A burner case stands on two screwed supports and would rock on them. It needs a third point to stand on, and this part is it.

The datum is the top of a square steel tube on the slide below. A levelling foot stands there, with an M10 stud whose thread runs from 5 to 35 mm up. The foot must be adjustable after assembly, and is set with about 20 mm of thread engaged. Above, the part is welded to the flat underside of a stainless cross tube, 115 mm over the datum.

On the way it passes the case's floor, 106 to 108 mm up, through a slot 22 mm wide. The case tilts around it, so it must not touch the sides.

The load is 275 N straight down at worst, in heat and dripping fat. Make 200 a year.

It is a short strut with a thread in one end, so plain round bar does the job. I take 19.05 mm stainless 304, which leaves 1.5 mm on each side in the slot and welds to the tube above.

The bar is sawn to 100 mm. It then ends 15 mm above the datum, which puts 20 mm of the foot's stud in the thread and leaves room to turn the foot. The M10 thread is 24 mm deep, so the foot can also be screwed in by another 4 mm.

Around the thread there are still 206 mm² of steel, and 275 N stresses them by 1.3 MPa. The diameter follows from the wall around an M10 hole, 4.5 mm, and not from the load.

The part in CadQuery (millimetres):

```python
"""Balance leg, upright. Its lower end is at z = 0, which is 15 mm above the datum, the top of the tube below."""

import cadquery as cq

PITCH = {3: 0.5, 4: 0.7, 5: 0.8, 6: 1, 8: 1.25, 10: 1.5}
FRAME_TOP = 107
TIE_LOW = 222
LEG_D = 19.05
LEG_LOW = FRAME_TOP + 15


def blind_thread(d, depth):
    """The cutter of a threaded hole that goes up from z = 0."""
    core, deep = round(d - PITCH[d], 1), depth + 2 * PITCH[d]
    return (
        cq.Workplane("XZ")
        .polyline([
            (0, -1),
            (d / 2, -1),
            (d / 2, depth),
            (core / 2, depth),
            (core / 2, deep),
            (0, deep + 0.3 * core),
        ])
        .close()
        .revolve(360, (0, 0), (0, 1))
    )


# the levelling foot screws into its lower end, and stands on the square tube below
leg = (
    cq.Workplane("XY")
    .circle(LEG_D / 2)
    .extrude(TIE_LOW - LEG_LOW)
    .cut(blind_thread(10, 24))
)

result = leg
```
